Datum: the centre of the wrist, at the end of the forearm. Up and forward are positive.

- Carries one side of a food rack at the end of a robot's arm.
- Forearm: a 25 mm square steel tube rising at 16 degrees, its section turned 3.5 degrees with the top inward, cut upright at the datum, for welding. Round it is a shell whose mouth is about 55 wide and 61 high inside; it should look closed.
- Rack: a 2.5 mm aluminium frame, its underside 46 mm up, with slots for M6 at 22 and 54 mm forward that allow 2 mm sideways. The welded arms may also be 2 mm out fore and aft.
- In the right arm a 3 mm lead comes out below the tube.
- Worst load, when a guest leans on one corner: 180 N down and 25 N m tipping the rack forward.
- Near food, wiped daily. 600 a year.

The job is a shelf and a cap in one, so one laser-cut S235 plate is folded once. The upright part ends below in a 58 mm round that covers the shell's mouth to within about 2 mm. The shelf folds forward with its top at 46 mm and reaches 68 mm, past both screws.

Thickness comes from the corner load. Across the 58 mm width, 25 N m gives 25,000 / (58 x 4² / 6) = about 160 MPa at 4 mm. At 3 mm it would be 290, above the steel's 235. That holds at the fold. The tube holds only 25 mm of the width, and over that alone the plate would see 25,000 / (25 × 4² / 6) = 375 MPa, also above 235. Averaged over the tube's width, the true stress there lies between the two, but at the tube's corners it can peak above both, so 4 mm is not yet shown to be enough at the tube. The weld to the narrower tube sees more too; it and the plate round it are still to be tested under load before the thickness is settled.

The two screw slots run fore and aft, 2 mm each way. Crossed with the frame's sideways slots, they let the rack sit square on two arms that aren't quite true.

An 8 mm hole 21 mm below the centre takes a grommet for the lead. It clears the tube, and as the plate is symmetrical, one pattern serves both hands. The left arm has no lead, and its hole would stand open beside the food, so a rubber blind plug for an 8 mm hole in 4 mm plate is pushed in from the front after painting.

Bare S235 would rust under the daily wiping, so the plate is painted white with its arm after welding.

The part in CadQuery (millimetres):

```python
"""Hand plate. The origin is the wrist's centre, on the face that is welded to the tube; Y is up, Z forward.
ELBOW_Z, WRIST_Z and UPPER_FRAME_Z are heights from the floor; HAND_HOLE_Z counts up from the wrist's centre."""

import math
import cadquery as cq

ELBOW_Z = 914
ARM_LEAN = 3.5
FOREARM_RISE = 16
WRIST = 335
WRIST_RISE = WRIST * math.tan(math.radians(FOREARM_RISE))
WRIST_Z = ELBOW_Z + WRIST_RISE * math.cos(math.radians(ARM_LEAN))
HAND_T, HAND_W, HAND_REACH, HAND_SCREWS, HAND_HOLE, HAND_HOLE_Z = 4, 58, 68, (22, 54), 8, -21
SETTING = 2  # each way in the slots at the hands, for what the welded arms are out
UPPER_FRAME_Z = 1056
M6 = 6.6


def flange(a, b, t, height):
    """Folded up from the edge a to b of a plate that lies on Z = 0, left of that edge. Its outer face is 2 t beyond the edge."""
    way = cq.Vector(*b) - cq.Vector(*a)
    at, mid = cq.Plane(origin=(*a, 0), xDir=way.cross(cq.Vector(0, 0, 1)), normal=way * -1), math.sqrt(0.5)
    return (
        cq.Workplane(at)
        .moveTo(0, 0)
        .threePointArc((2 * t * mid, 2 * t * (1 - mid)), (2 * t, 2 * t))
        .lineTo(2 * t, height)
        .lineTo(t, height)
        .lineTo(t, 2 * t)
        .threePointArc((t * mid, t * (2 - mid)), (0, t))
        .close()
        .extrude(-way.Length)
    )


root = UPPER_FRAME_Z - WRIST_Z - 2 * HAND_T
hand = (
    cq.Workplane("XY")
    .moveTo(-HAND_W / 2, 0)
    .threePointArc((0, -HAND_W / 2), (HAND_W / 2, 0))
    .lineTo(HAND_W / 2, root)
    .lineTo(-HAND_W / 2, root)
    .close()
    .moveTo(0, HAND_HOLE_Z)
    .circle(HAND_HOLE / 2)  # takes the lead's grommet on the right, a blind plug on the left
    .extrude(HAND_T)
    .union(flange((HAND_W / 2, root), (-HAND_W / 2, root), HAND_T, HAND_REACH))
)
slots = (
    cq.Workplane("XZ", origin=(0, root, 0))
    .pushPoints([(0, z) for z in HAND_SCREWS])
    .slot2D(2 * SETTING + M6, M6, 90)
    .extrude(-2 * HAND_T)
)

result = hand.cut(slots)
```
